A gearbox sits on the shaft that it drives and would spin with it, so one part must hold its housing still against 250 N·m. The gearbox face has an 80 mm spigot, 2.5 mm high, and four M8 threads on a 95 mm circle, at 45 degrees to the line toward the anchor. The anchor is a 16 mm pin on the hull wall, parallel to the shaft and 110 mm from it, with a polyurethane bush of 30 mm outside diameter pushed over it. Between gearbox face and wall there are 14.5 mm, screw heads included. Out of the wall stand the tips of four M8 screws, 1.5 mm high, on an 85 mm circle round the shaft and at the same angles as the gearbox's threads. The place is inside the hull, dry but oily. Two go into each of 150 machines a year.

At 110 mm, the torque becomes 2.3 kN on the pin. A flat S355 plate of 6 mm handles that easily: the 10 mm of metal on each side of the bush hole sees 19 MPa, and the section through the nearer pair of screw holes about 26 MPa in bending. With a 4.4 mm button head on top, the plate still clears the wall by 4 mm, and the screw tips that face the heads by 2.6 mm.

The outline is a 116 mm head and a 50 mm eye joined by tangents, so there is no inside corner to start a crack. The 80.3 mm bore drops over the spigot and centres the arm.

Laser cutting gives the outline and the large bores. The four 9 mm screw holes leave less than 3 mm to the spigot bore, a strip that the laser would overheat, so they are drilled.

CAD program (CadQuery, mm):

```python
"""Torque arm. Its origin is the shaft's axis, and x points to the anchor pin."""

import math
import cadquery as cq

CUT_PLAY = 0.3
GEARBOX_SPIGOT = 80
GEARBOX_PCD = 95
ARM_T = 6
ARM_R = 110
ARM_HEAD = 116
ARM_EYE = 50
ARM_BUSH = (30, 12)
CLEAR = {3: 3.4, 4: 4.5, 5: 5.5, 6: 6.6, 8: 9, 10: 11, 12: 13.5}


def polar(r, degrees):
    return r * math.cos(math.radians(degrees)), r * math.sin(math.radians(degrees))


ARM_SCREWS = [polar(GEARBOX_PCD / 2, 45 + 90 * k) for k in range(4)]

lean = math.degrees(math.acos((ARM_HEAD - ARM_EYE) / 2 / ARM_R))
(hx, hy), (ex, ey) = polar(ARM_HEAD / 2, lean), polar(ARM_EYE / 2, lean)
arm = (
    cq.Workplane("XY")
    .moveTo(hx, hy)
    .threePointArc((-ARM_HEAD / 2, 0), (hx, -hy))
    .lineTo(ARM_R + ex, -ey)
    .threePointArc((ARM_R + ARM_EYE / 2, 0), (ARM_R + ex, ey))
    .close()
    .extrude(ARM_T)
)
for spots, d in (([(0, 0)], GEARBOX_SPIGOT + CUT_PLAY), ([(ARM_R, 0)], ARM_BUSH[0]), (ARM_SCREWS, CLEAR[8])):
    holes = cq.Workplane("XY").pushPoints(spots).circle(d / 2).extrude(ARM_T)
    arm = arm.cut(holes)

result = arm
```
